Where a servo motor's shaft leaves its iron front shield, a lip seal of 40 × 62 × 7 mm needs a carrier that can be fitted after the shaft. The shield offers an 82 mm bore, 6 mm deep from its outer face, then a shoulder and a 74 mm bore; the shaft is 40 mm there and turns at up to 3,800 rpm, and the front bearing begins 11 mm behind the outer face. Coolant jets and grit strike the face, which cannot be painted near the shaft, and 1,500 carriers are used each year.

The seal must run true to the shaft, so its seat and the ring's own press seat are turned in one chucking, from hollow bar. Stainless 420 stays bare in the spray.

The outside is 82.08 mm, a 0.08 mm press fit in the shield, and bottoms on the shoulder after 6 mm. Behind that a 72 mm nose passes through the 74 mm bore. It makes the ring 9 mm long, enough for the 7 mm seal, and ends 2 mm before the bearing.

In front a lip 1.5 mm thick closes in to 41 mm. It leaves 0.5 mm round the shaft, shields the rubber from direct jets, and stops the seal when it is pressed in from behind. A chamfer at the rear of the 62 mm seat leads the seal in. Between seal and nose the wall is 5 mm.

CAD program (build123d, mm):

```python
"""Seal ring."""

from build123d import *

LEAD_IN = 0.5
SEAL_RING_D, SEAL_RING_T, SEAL_RING_BORE, SEAL_RING_FACE = 82, 9, 41, 1.5
SEAL_D = 62
SEAL_RING_SEAT = 6
SEAL_RING_NOSE = 72
SEAL_RING_GRIP = 0.08


def contour(corners, plane=Plane.XZ):
    """A sketch through corners (r, z); a third number rounds that corner."""
    with BuildSketch(plane) as sketch:
        Polygon(*[corner[:2] for corner in corners], align=None)
        for r, z, *radius in corners:
            if radius:
                fillet(sketch.vertices().sort_by_distance((r, z, 0))[0], radius[0])
    return sketch.sketch


def seal_ring_outside():
    r, nose = (SEAL_RING_D + SEAL_RING_GRIP) / 2, SEAL_RING_NOSE / 2
    return [(r, 0), (r, SEAL_RING_SEAT - LEAD_IN), (r - LEAD_IN, SEAL_RING_SEAT), (nose, SEAL_RING_SEAT), (nose, SEAL_RING_T - LEAD_IN), (nose - LEAD_IN, SEAL_RING_T)]


seat = SEAL_D / 2
with BuildPart() as ring:
    revolve(contour([(SEAL_RING_BORE / 2, 0), *seal_ring_outside(), (seat + LEAD_IN, SEAL_RING_T),
                     (seat, SEAL_RING_T - 2 * LEAD_IN), (seat, SEAL_RING_FACE), (SEAL_RING_BORE / 2, SEAL_RING_FACE)]), Axis.Z)

result = ring.part
```
